- Holds an inductive switch that tells a conveyor when its first pallet is home.
- Datum: y = 0 on the rail's line, z = 0 at the top of the beam. The beam's inner face is y = 20, with a slot for M6 nuts at z = -20.
- Switch: M12 x 1, 62 long, upright, with two lock nuts 17 across flats. Its axis is at y = 98 and its tip at z = 38.
- A steel flag passes at z = 40; the switch senses at 4 mm.
- A moving chain crosses above, its lowest point at z = 12.7. Keep 10 mm below it.
- Load: the switch's 30 g and a tug on its lead. The height must be adjustable.
- One per machine, 20 a year.

The switch stands 78 mm in from the beam with a chain passing between, so the support has to go underneath. An angle of 5 mm S235 does it: one leg on the beam's face, the other level with its top at z = -3, 15.7 mm below the chain. It is laser-cut, bent once, drilled for the beam's screw and blackened. That hole waits for the bend because its edge lies only 3.7 mm from the curve, less than the sheet's thickness, and bending would pull it out of round. At 20 a year that needs no tool.

The level leg ends 15 mm past the switch's axis, which covers the lock nuts. Its plain 12.5 mm hole lets the M12 barrel slide, and the two nuts set the 2 mm gap to the flag. The upright leg has one 6.6 mm hole at z = -20. The bend's inner radius of 5 ends at z = -13, so a 10 mm screw head clears it by 2 mm. The 30 mm width gives the single screw a broad face against turning.

The model, in CadQuery:

```python
"""Switch bracket."""

import cadquery as cq

BEAM_W = 40
FACE = BEAM_W / 2
UPPER_SLOT = -20
GUIDE_LOW = -3
BRACKET_W, BRACKET_T, BRACKET_R, BRACKET_LOW, BRACKET_END = 30, 5, 5, -32, 15
SWITCH_Y = 98
SWITCH_HOLE = 12.5
SCREW_HOLES = {4: (4.5, 8, 4.5), 5: (5.5, 10, 5.5), 6: (6.6, 11, 6.5), 8: (9, 15, 8.5), 10: (11, 18, 10.5)}

BRACKET_SCREW = cq.Workplane("ZX", origin=(0, FACE + BRACKET_T, UPPER_SLOT))
hole_y = SWITCH_Y
hole_d = SWITCH_HOLE

tip, inner, under = hole_y + BRACKET_END, FACE + BRACKET_T, GUIDE_LOW - BRACKET_T
bracket = (
    cq.Workplane("YZ")
    .moveTo(FACE, BRACKET_LOW)
    .lineTo(inner, BRACKET_LOW)
    .lineTo(inner, under - BRACKET_R)
    .tangentArcPoint((inner + BRACKET_R, under), relative=False)
    .lineTo(tip, under)
    .lineTo(tip, GUIDE_LOW)
    .lineTo(inner + BRACKET_R, GUIDE_LOW)
    .tangentArcPoint((FACE, under - BRACKET_R), relative=False)
    .close()
    .extrude(BRACKET_W / 2, both=True)
    .copyWorkplane(BRACKET_SCREW)
    .hole(SCREW_HOLES[6][0], BRACKET_T)
    .copyWorkplane(cq.Workplane("XY", origin=(0, hole_y, GUIDE_LOW)))
    .hole(hole_d, BRACKET_T)
)

result = bracket
```
